The arms of a spraying drone fold sideways for transport. This is the inboard half of the fold.

Distances run inboard from the centre of the joint face:
- The arm tube, 38.1 mm outside, ends at 23; 140 mm of it is free.
- The outboard half butts on the face and swings 130° about an upright 5 × 26 mm pin, 7.5 inboard and 16 to the side. On the pin sit a link 14 mm thick and a 1.55 mm spring pack on each side of it.
- A union nut locks the joint. Its M48 × 2 thread lies from 22 to 34; outboard of 18 its bore is 45.62; its mouth, bored 48.6, ends at 42. A 45 × 2 mm O-ring at 38 must seal in the mouth.
- Leads fill a 20 mm circle in the middle.
- Rotor thrust: 140 N, 317 mm outboard.
- Spray and dust. 400 a year.

Nearly every surface here has to share one axis, so the part is turned from 6061-T6 bar and only the hinge details are milled.

The tube goes 63 mm deep into a 38.3 mm bore, which leaves a 0.2 mm glue gap on the diameter. A 3 mm dowel, 64 mm from the face, pins it. Past the tube the bore narrows to 33 mm, still wide for the leads. The nose is 45.5 mm, so the nut's bore fits over it with 0.12 mm of play and lines up both halves before the load comes on.

The male thread is 10 mm long. Behind it a 48.4 mm land carries the O-ring's groove, whose 45.3 mm floor squeezes the ring by about a sixth.

The link's slot is 17.1 mm wide: 14 for the link and 3.1 for the springs. A 40 mm disc cutter mills it, and it stops short of the thread. The corner beside the pin is rounded to 7 mm so that the other half can swing past.

CAD program (CadQuery, mm):

```python
"""Hinge root. The origin is the centre of the joint face; z runs outboard, so places inboard are negative, and +x is down."""

import math

import cadquery as cq

PRESS = 0.02
BOND = 0.2  # glue gap, on the diameter
INNER_D = 38.1
HINGE_D = 45.5
HINGE_BORE = 33
PIVOT_Y = 16
PIVOT_BACK = 7.5
PIVOT_D = 5
PIN_L = 26
DOWEL_D = 3
LOCK_D = 48
LOCK_THREAD = (-32, -22)
LOCK_RING_Z = -38
LOCK_GROOVE = (45.3, 2.65)
LOCK_LAND_D = 48.4
ROOT_D, ROOT_L, ROOT_SOLID, ROOT_DOWEL, ROOT_ROUND = 41.5, 86, 23, 64, 7
LINK_T = 14
FOLD_SPRING = (10, 5.2, 1.55)  # two nested disc springs on each side of the link: 650 N, whose friction holds the folded arm
ROOT_SLOT_W = LINK_T + 2 * FOLD_SPRING[2]
SLOT_CUTTER = 40
SLOT_Y = 29
ROOT_SLOT_END = -1.5
ROOT_SPOT = 7
SLEEVE_MOUTH = -42
GROOVE_Z = (LOCK_RING_Z - LOCK_GROOVE[1] / 2, LOCK_RING_Z + LOCK_GROOVE[1] / 2)
ROOT_BODY = [(ROOT_D / 2 - 0.5, -ROOT_L), (ROOT_D / 2, 1.5 - ROOT_L), (ROOT_D / 2, SLEEVE_MOUTH - 3), (LOCK_LAND_D / 2, SLEEVE_MOUTH), (LOCK_LAND_D / 2, GROOVE_Z[0])]
ROOT_NOSE = [(LOCK_LAND_D / 2, GROOVE_Z[1]), (LOCK_LAND_D / 2, GROOVE_Z[1] + 1.2), (HINGE_D / 2, GROOVE_Z[1] + 1.2), (HINGE_D / 2, LOCK_THREAD[0] - 1), (LOCK_D / 2, LOCK_THREAD[0]),
             (LOCK_D / 2, LOCK_THREAD[1] - 1), (HINGE_D / 2, LOCK_THREAD[1]), (HINGE_D / 2, -1), (HINGE_D / 2 - 0.5, 0)]
ROOT_OUTSIDE = [*ROOT_BODY, *((LOCK_GROOVE[0] / 2, z) for z in GROOVE_Z), *ROOT_NOSE]
ROOT_INSIDE = [((INNER_D + BOND) / 2 + 0.5, -ROOT_L), ((INNER_D + BOND) / 2, 0.5 - ROOT_L), ((INNER_D + BOND) / 2, -ROOT_SOLID),
               (HINGE_BORE / 2, -ROOT_SOLID), (HINGE_BORE / 2, -1), (HINGE_BORE / 2 + 1, 0)]


def root_corner():
    """The corner that is rounded off the hinge root, so that the tip swings round it; drawn in y, z."""
    y = HINGE_D / 2 - ROOT_ROUND
    mid = ROOT_ROUND * math.sqrt(0.5)
    return (
        cq.Workplane("YZ")
        .moveTo(y, 0)
        .threePointArc((y + mid, mid - ROOT_ROUND), (y + ROOT_ROUND, -ROOT_ROUND))
        .lineTo(y + 2 * ROOT_ROUND, -ROOT_ROUND)
        .lineTo(y + 2 * ROOT_ROUND, ROOT_ROUND)
        .lineTo(y, ROOT_ROUND)
        .close()
    )


piece = (
    cq.Workplane("XZ")
    .polyline(ROOT_OUTSIDE + ROOT_INSIDE[::-1])
    .close()
    .revolve(360, (0, 0, 0), (0, 1, 0))
)
piece = piece.cut(root_corner().extrude(HINGE_D, both=True))

slot = (
    cq.Workplane("YZ")
    .center(SLOT_Y, ROOT_SLOT_END + 20)
    .slot2D(40 + SLOT_CUTTER, SLOT_CUTTER, 90)
    .extrude(ROOT_SLOT_W / 2, both=True)
)
piece = piece.cut(slot)

spot = (
    cq.Workplane("YZ", origin=(-PIN_L / 2, 0, 0))
    .center(PIVOT_Y + 10, -PIVOT_BACK)
    .slot2D(20 + ROOT_SPOT, ROOT_SPOT)
    .extrude(-HINGE_D)
)
piece = piece.cut(spot)

pivot = (
    cq.Workplane("YZ")
    .center(PIVOT_Y, -PIVOT_BACK)
    .circle((PIVOT_D - PRESS) / 2)
    .extrude(HINGE_D, both=True)
)
piece = piece.cut(pivot)

dowel = (
    cq.Workplane("YZ", origin=(-ROOT_D / 2, 0, -ROOT_DOWEL))
    .circle((DOWEL_D - PRESS) / 2)
    .extrude(6)
)
piece = piece.cut(dowel)

result = piece
```
